An antenna arm on our satellite unfolds once, through 107 degrees, and then stays locked. This is the moving half of its hinge. Datum is the pivot, a fixed 12 mm pin; x points away from the mount, and folding turns x toward y.

- The arm's flange is 8 mm thick and has two 9 mm holes, 94 mm apart. It sits 90 mm from the pivot, facing 20 degrees from x, away from y.
- A fixed 12 mm pin at x = -42 mm must stop the motion at both ends.
- A spring and a damper act on a 12 mm peg at x = +42 mm, with up to 7.1 N m. The spring's straight leg meets the peg aslant, so its push has a lever of only 29.4 mm about the pivot.
- A sprung 6 mm pin at y = -28 mm locks the open hinge.
- Room along the pivot is 25 mm; the mount's back wall is at x = -68 mm.

Arm and antenna weigh 16 kg and see 15 g at launch. It must turn in vacuum without grease. Six a year.

One plate can hold every function, because pivot, stop, peg and lock all lie parallel. I mill it from 7075-T6, 24 mm thick, with all these holes cut in one set-up so that their spacing holds.

The head has a 58 mm radius, which clears the back wall by 10 mm. A 14 mm bore takes a dry bush. Even if the hinge carried all of 16 kg at 15 g, 2.4 kN would press on it with about 8 MPa.

The fixed pin runs in a curved slot, 12.2 mm wide, whose two ends are the stops. Outside it, 9.9 mm of metal remains. The peg is pressed into its hole and takes 7.1 / 0.0294 = 240 N from the spring's leg. The lock's hole is 6.7 mm, so that the 6 mm pin drops in just before the stop.

The shank leaves at the 20 degree angle and ends in a flat seat for the arm's flange, with two M8 threads 17 mm deep.

The model, in FreeCAD:

```python
"""Arm tongue."""

from math import degrees
import FreeCAD as App
import Part
from FreeCAD import Vector


def polar(radius, angle, z=0):
    return App.Rotation(Vector(0, 0, 1), angle).multVec(Vector(radius, 0, z))


def corners(length, width):
    return [(i * length / 2, j * width / 2) for i, j in ((-1, -1), (1, -1), (1, 1), (-1, 1))]


PITCH = {3: 0.5, 4: 0.7, 6: 1, 8: 1.25, 10: 1.5, 12: 1.75}
DOWEL_GRIP = 0.03  # the peg's hole is reamed so much under its 12 m6 dowel
TONGUE_R = 58
TONGUE_THICK = 24
TONGUE_REACH = 90
BUSH_D = 14
PEG_D = 12
PEG_CIRCLE = 42
PEG_PLAY = 0.2
LATCH_CIRCLE = 28
LATCH_PIN = 6
LATCH_HOLE = LATCH_PIN + 0.7  # the pin drops just before the stop
BOOM_SCREWS = (-47, 47)
BOOM_THREAD = 17
ARM_CRANK = 20
ARM_FOLD = 107


def drill(piece, places, d):
    """Through holes along z."""
    return piece.cut([Part.makeCylinder(d / 2, TONGUE_THICK + 2, Vector(x, y, -TONGUE_THICK / 2 - 1))
                      for x, y in places])


def sink(piece, places, d, depth, inward):
    """Blind holes from these points, going inward."""
    return piece.cut([Part.makeCylinder(d / 2, depth, place, inward) for place in places])


def tap(piece, places, d, depth, inward):
    piece = sink(piece, places, d, depth, inward)
    return sink(piece, places, d - PITCH[d], depth + 3 * PITCH[d], inward)


def arc_slot(radius, start, end, width):
    """A round-ended slot along an arc about the origin, through the tongue."""
    z = -TONGUE_THICK / 2 - 1
    r = width / 2
    middle = (start + end) / 2
    outer = [polar(radius + r, a, z) for a in (start, middle, end)]
    inner = [polar(radius - r, a, z) for a in (end, middle, start)]
    end_tip = polar(radius, end, z) + polar(r, end + 90)
    start_tip = polar(radius, start, z) + polar(r, start - 90)
    wire = Part.Wire([
        Part.Arc(*outer).toShape(),
        Part.Arc(outer[2], end_tip, inner[0]).toShape(),
        Part.Arc(*inner).toShape(),
        Part.Arc(inner[2], start_tip, outer[0]).toShape(),
    ])
    return Part.Face(wire).extrude(Vector(0, 0, TONGUE_THICK + 2))


def tongue(shank, fold):
    """The round head, with its bush seat, stop slot, spring peg and latch hole, on a shank of this outline."""
    slack = degrees(PEG_PLAY / 2 / PEG_CIRCLE)
    a, b, c, d = shank
    # the shank's sides run tangent into the round head
    outline = Part.Wire([
        Part.LineSegment(a, b).toShape(),
        Part.LineSegment(b, c).toShape(),
        Part.LineSegment(c, d).toShape(),
        Part.Arc(d, Vector(-TONGUE_R, 0, -TONGUE_THICK / 2), a).toShape(),
    ])
    piece = Part.Face(outline).extrude(Vector(0, 0, TONGUE_THICK))
    piece = piece.cut(arc_slot(PEG_CIRCLE, 180 - fold + slack, 180 - slack, PEG_D + PEG_PLAY))
    piece = drill(piece, [(0, 0)], BUSH_D)
    piece = drill(piece, [(PEG_CIRCLE, 0)], PEG_D - DOWEL_GRIP)
    return drill(piece, [(0, -LATCH_CIRCLE)], LATCH_HOLE)


crank = App.Rotation(Vector(0, 0, 1), -ARM_CRANK)
fold = ARM_FOLD

shank = [crank.multVec(Vector(TONGUE_REACH / 2 + x, y, -TONGUE_THICK / 2))
         for x, y in corners(TONGUE_REACH, 2 * TONGUE_R)]
piece = tongue(shank, fold)
screws = [crank.multVec(Vector(TONGUE_REACH, y, 0)) for y in BOOM_SCREWS]
piece = tap(piece, screws, 8, BOOM_THREAD, crank.multVec(Vector(-1, 0, 0)))

result = piece
Part.show(result)
```
